- Drives a mower's generator from an engine at 3,000 rpm. The generator needs about 3,800 rpm and 4 N m.
- Belt: XPZ section. The engine's pulley has a datum diameter of 80.
- Datum: the shoulder on the generator's shaft, which points down.
- Shaft: 17 mm, with a 5 x 5 key 14 long, ends 16 below the shoulder. It has an M8 thread in its end, for a bolt with a 23 x 4 washer.
- The belt's middle plane is 19 below the shoulder.
- Between 6 and 9 below, the shaft passes a slot 32 wide in the deck.
- A guard's floor lies 28.5 below.
- Damp, dusty air; the belt pulls with about 150 N a side.
- 500 a year.

For 3,800 rpm the datum diameter must be 80 x 3,000 / 3,800 = 63 mm, which makes 67 mm outside. The groove is a standard SPZ one, 34 degrees, in a rim 15 mm wide.

The belt runs 3 mm beyond the shaft's end, so the rim overhangs. A 28 mm hub goes up through the slot, 2 mm clear on each side, and stops on the shoulder. The bore is 17 mm long. From below, a pocket 30 mm across and 9.5 mm deep takes the washer and the bolt's head, which would otherwise hit the guard. Between pocket and groove 7.5 mm of metal remain.

Above the keyway the hub is only 3.2 mm thick, so I choose C45. The key carries 4 / 0.0085 = 470 N, about 26 MPa on its flank.

The pulley is turned from bar. Groove, pocket and bore are cut in one chucking so that they run true; then the keyway is broached and the part zinc-plated.

CAD program (FreeCAD, mm):

```python
"""Generator pulley. The origin lies on the shaft's axis, 214 below its shoulder, and +z points up."""

from math import radians, tan
import FreeCAD as App
import Part
from FreeCAD import Vector

SLIP = 0.04
GENERATOR_SHAFT = 17
GENERATOR_KEY = (5, 5, 3)
PULLEY_D = (84, 67)
BELT_Z = 195
GROOVE = (9.7, 11, 34)
PULLEY_W = 15
PULLEY_Z, PULLEY_HUB, PULLEY_POCKET = (BELT_Z - PULLEY_W / 2, BELT_Z + PULLEY_W / 2), (28, 214), (30, 197)  # hub and pocket: diameter and top


def keyway_top(shaft, key):
    """How far a hub's DIN 6885 keyway reaches from the axis."""
    return shaft / 2 + key[1] - key[2] + 0.3


def keyway(shaft, key, height):
    return Part.makeBox(keyway_top(shaft, key), key[0], height, Vector(0, -key[0] / 2, 0))


def groove(d, z):
    """Corners of a belt groove, going up."""
    top, bottom = GROOVE[0] / 2, GROOVE[0] / 2 - GROOVE[1] * tan(radians(GROOVE[2] / 2))
    return [(d / 2, z - top), (d / 2 - GROOVE[1], z - bottom), (d / 2 - GROOVE[1], z + bottom), (d / 2, z + top)]


def turned(*corners):
    """A solid of revolution about z from corners (r, z)."""
    points = [Vector(r, 0, z) for r, z in corners]
    face = Part.Face(Part.makePolygon(points + points[:1]))
    return face.revolve(Vector(0, 0, 0), Vector(0, 0, 1), 360)


def pulley_rim(d):
    """Corners of a pulley's rim, going up."""
    return [(d / 2 - 0.5, PULLEY_Z[0]), (d / 2, PULLEY_Z[0] + 0.5), *groove(d, BELT_Z), (d / 2, PULLEY_Z[1] - 0.5), (d / 2 - 0.5, PULLEY_Z[1])]


def pulley_bore(shaft, top, bottom):
    """Corners of a pulley's bore, going down."""
    r = (shaft + SLIP) / 2
    return [(r + 0.5, top), (r, top - 0.5), (r, bottom + 0.5), (r + 0.5, bottom)]


PULLEY_PROFILE = [(PULLEY_POCKET[0] / 2, PULLEY_POCKET[1]), (PULLEY_POCKET[0] / 2, PULLEY_Z[0] + 0.5), (PULLEY_POCKET[0] / 2 + 0.5, PULLEY_Z[0]), *pulley_rim(PULLEY_D[1]), (PULLEY_HUB[0] / 2, PULLEY_Z[1]),
                  (PULLEY_HUB[0] / 2, PULLEY_HUB[1] - 0.5), (PULLEY_HUB[0] / 2 - 0.5, PULLEY_HUB[1]), *pulley_bore(GENERATOR_SHAFT, PULLEY_HUB[1], PULLEY_POCKET[1])]

part = turned(*PULLEY_PROFILE)
part = part.cut(keyway(GENERATOR_SHAFT, GENERATOR_KEY, PULLEY_HUB[1]))

result = part
Part.show(result)
```
